When a robot thumb bends at its middle joint, its tip should bend further by itself. One link inside the thumb does this.

Datum: the pin in the thumb's base segment; y away from the palm, z upward; thumb extended; mm.

- Base pin: 2 mm, at 0, 0, carried on both sides at x ±4.
- Tip pin: 2 mm, at 21.8, 1.9, between two lugs that stand 2.8 apart.
- Both pins turn in those neighbours and must be fast in the link.
- A take-up spring of 0.3 wire hooks on at 18.5, -1.6 and pulls with up to 1.6 N.
- A push of 78 N on the thumb's pad compresses the link with up to 240 N.

It works in a closed segment, indoors, and 1,000 are needed a year.

The lugs leave 2.8 mm, so a 2 mm plate fits with 0.4 mm a side. I cut it by laser from hard stainless 301: every feature lies in one plane, and no tool has to be made for 1,000 pieces a year.

The two eyes stand 21.9 mm apart, with 2.2 mm radius. They are reamed to 1.98 mm in a jig, so that the 2 mm pins press in and turn only in their neighbours. The strip between them is about 3.2 mm wide and bows up to 0.9 mm off the line between the pins. Under 240 N that gives 37 MPa of compression and about 60 MPa of bending, little for this steel.

Near the tip pin a tab of 1.5 mm radius carries the 0.8 mm hole for the spring. The hook therefore pulls on the link itself, and no separate eye has to be fastened.

The part in build123d (millimetres):

```python
"""Tip link. The origin is the whole thumb's: the brief's datum, the base pin, lies at y 48.5, z 73.8."""

import math
from collections import namedtuple
from build123d import *

Eye = namedtuple("Eye", "a b r")
PIN_D = 2
PRESS = 0.02  # by which a pin's hole is reamed under size
LEAD_IN = 0.2  # at the mouths of small seats
HOOK_HOLE = 0.8
LINK_T, LINK_EYE = 2, 2.2
THUMB_NOSE_PIN = (48.5, 73.8)
THUMB_LUG_PIN, THUMB_SPRING_EYE = (70.3, 75.7), (67, 72.2)


def outline(corners, inset=0.0):
    """The face within corners and eyes, moved in by inset."""
    if sum(p[0] * q[1] - p[1] * q[0] for p, q in zip(corners, corners[1:] + corners[:1])) < 0:
        corners = corners[::-1]
    sides, edges, ends = [], [], []
    for p, q in zip(corners, corners[1:] + corners[:1]):
        r0, r1 = (c.r if isinstance(c, Eye) else 0 for c in (p, q))
        a, b = Vector(*p[:2]), Vector(*q[:2])
        way = (b - a).normalized().rotate(Axis.Z, -math.degrees(math.asin((r1 - r0) / (b - a).length)))
        out = Vector(way.Y, -way.X)
        sides.append((a + out * (r0 - inset), way, b + out * (r1 - inset)))
    for c, (_, before, a), (b, after, _) in zip(corners, sides[-1:] + sides, sides):
        if not isinstance(c, Eye):
            turn = math.atan2(before.cross(after).Z, before.dot(after))
            tip = a + before * (-inset * math.tan(turn / 2))
            run = (c[2] - math.copysign(1, turn) * inset) * abs(math.tan(turn / 2)) if len(c) > 2 else 0
            a, b = tip - before * run, tip + after * run
        ends.append((a, b))
        edges.append([Edge.make_tangent_arc(a, before, b)] if (b - a).length > 1e-6 else [])
    lines = [Edge.make_line(p[1], q[0]) for p, q in zip(ends, ends[1:] + ends[:1])]
    return Face(Wire([e for arc, line in zip(edges, lines) for e in (*arc, line)]))


PLANES = {"x": (Plane.YZ, Vector(1, 0, 0)), "y": (Plane.XZ, Vector(0, 1, 0)), "z": (Plane.XY, Vector(0, 0, 1))}


def sketch(axis, at, corners, inset=0.0):
    """An outline across that axis: (y, z) across x, (x, z) across y, (x, y) across z."""
    plane, way = PLANES[axis]
    return Pos(way * at) * (plane * outline(corners, inset))


def drilled(at, along, d, depth, **more):
    return {"at": [round(v, 3) for v in at], "along": [round(v, 5) for v in along], "d": round(d, 2), "depth": round(depth, 2), **more}


def reamed(at, along, d, depth, lead=0.0):
    return drilled(at, along, round(d - 0.1, 1), depth, ream=round(d, 2), **({"countersink": round(d + 2 * lead, 2)} if lead else {}))


def from_both_sides(half, at, d, lead=LEAD_IN):
    """A hole along X that is reamed in line, with a lead-in at each mouth."""
    return [reamed((half, *at), (-1, 0, 0), d, 2 * half + 0.8, lead), drilled((-half, *at), (1, 0, 0), round(d - 0.1, 1), 2 * lead, countersink=round(d + 2 * lead, 2))]


def bores(holes):
    """What the drills, reamers, taps and countersinks take away."""
    cuts = []
    for h in holes:
        r, depth = h.get("ream", h["d"]) / 2, h["depth"]
        wide = h.get("tap", 2 * r) / 2
        mouth = max(h.get("countersink", 0) / 2, wide)
        half = [(0, -0.4), (mouth, -0.4), *([(mouth, 0), (wide, mouth - wide)] if mouth > wide else []),
                *([(wide, h["tap_depth"]), (r, h["tap_depth"])] if "tap" in h else []), (r, depth), (0, depth + (0 if h.get("angle") == 180 else 0.6 * r))]
        cuts.append(Plane(h["at"], z_dir=h["along"]) * Solid.revolve(sketch("y", 0, half), 360, Axis.Z))
    return cuts


def link_holes(holes, thickness):
    """Reamed eyes with a lead-in at each mouth, and the drilled hole for a spring's hook."""
    return [h for at, d in holes for h in (from_both_sides(thickness / 2, at, d, thickness / 10) if d > 1.5 else [drilled((thickness / 2, *at), (-1, 0, 0), d, thickness + 1)])]


def flat_link(corners, holes, thickness):
    with BuildPart() as link:
        extrude(sketch("x", 0, corners), thickness / 2, both=True)
        add(bores(link_holes(holes, thickness)), mode=Mode.SUBTRACT)
    return link.part


TIP_LINK = ([Eye(*THUMB_NOSE_PIN, LINK_EYE), (52, 73.2, 6), (64, 74.4, 3), Eye(*THUMB_SPRING_EYE, 1.5), Eye(*THUMB_LUG_PIN, LINK_EYE), (65, 77.8, 6)],
            [(THUMB_NOSE_PIN, PIN_D - PRESS), (THUMB_LUG_PIN, PIN_D - PRESS), (THUMB_SPRING_EYE, HOOK_HOLE)], LINK_T)

result = flat_link(*TIP_LINK)
```
